An action camera on a quadcopter pivots at its rear, and a pair of links at its front fixes the tilt. Design the link for 37°.

Datum is the lower M3 screw, in the camera cage. The upper M3 screw, in the camera's holder, is 14.4 mm away. Both seats lie in one plane, and both screw heads are 5.5 mm across. At the upper end the link sits in a slot 2.4 mm wide, measured from that plane. The camera's pivot is 27.7 mm from the line through both screws.

Each link carries up to 8 N, push or pull, in hard flight. The tilt may be out by half a degree. Other tilts will get links of other lengths, so a new length should cost no tooling. 800 a year for this one, used outdoors.

Length is the only critical size: 14.4 mm between holes. An M3 thread may measure as little as 2.87 mm, so the 3.2 mm holes leave up to 0.16 mm of play to each side of it. Two of them can move the link by 0.33 mm, or 0.7° at a 27.7 mm lever, which misses the half degree. So the camera must be set to 37° with an angle gauge before the link's screws are tightened. Their clamp then holds it: at a friction of 0.15, 8 N needs 53 N of clamp, and a tightened M3 screw gives several hundred.

The load is small. With a 6 mm wide, 2 mm thick bar, the section beside a hole is 2.8 x 2 = 5.6 mm², and 8 N gives 1.4 MPa. Phenolic laminate takes that easily. The 2 mm thickness leaves 0.4 mm free in the slot, and the width covers the whole screw head.

The shape is a plain bar with round ends, routed and drilled from sheet. Another tilt changes only the hole distance in the cutting program.

CAD program (FreeCAD, mm):

```python
"""Angle bar. Its length sets the action camera's tilt.

The origin is midway between the holes, on one face; the lower screw is at x = -length / 2.
"""

from math import cos, dist, radians, sin
import FreeCAD as App
import Part
from FreeCAD import Vector

M3_CLEAR = 3.2
SLEEVE_PIVOT = (23.8, 38.5)
PILOT_PIVOT = (58, 24.5)
PILOT_STOP_REACH = 12
STANDOFF_D = 5
BAR_T, BAR_W = 2, 6
PILOT_RANGE = (0, 75)
PILOT_LENS_D = 14
SLEEVE_TILT = 37
LUG = (33, -7)


def polar(r, angle, about=(0, 0)):
    return about[0] + r * cos(radians(angle)), about[1] + r * sin(radians(angle))


def lug_at(tilt):
    """x, z of the link's upper screw, in the camera's holder (the sleeve)."""
    return polar(LUG[1], tilt + 90, polar(LUG[0], tilt, SLEEVE_PIVOT))


# x, z of a post in the cage, which stops a second camera's tilt; the link's lower screw is at BAR_FOOT
BAR_FOOT = polar((PILOT_LENS_D + STANDOFF_D) / 2, PILOT_RANGE[1] + 90,
                 polar(PILOT_STOP_REACH, PILOT_RANGE[1], PILOT_PIVOT))
tilt = SLEEVE_TILT

length = dist(lug_at(tilt), BAR_FOOT)
x, r = length / 2, BAR_W / 2
outline = Part.Wire([
    Part.LineSegment(Vector(-x, -r, 0), Vector(x, -r, 0)).toShape(),
    Part.Arc(Vector(x, -r, 0), Vector(x + r, 0, 0), Vector(x, r, 0)).toShape(),
    Part.LineSegment(Vector(x, r, 0), Vector(-x, r, 0)).toShape(),
    Part.Arc(Vector(-x, r, 0), Vector(-x - r, 0, 0), Vector(-x, -r, 0)).toShape(),
])
bar = Part.Face(outline).extrude(Vector(0, 0, BAR_T))
for hole_x in (-x, x):
    bar = bar.cut(Part.makeCylinder(M3_CLEAR / 2, BAR_T + 2, Vector(hole_x, 0, -1)))

result = bar
Part.show(result)
```
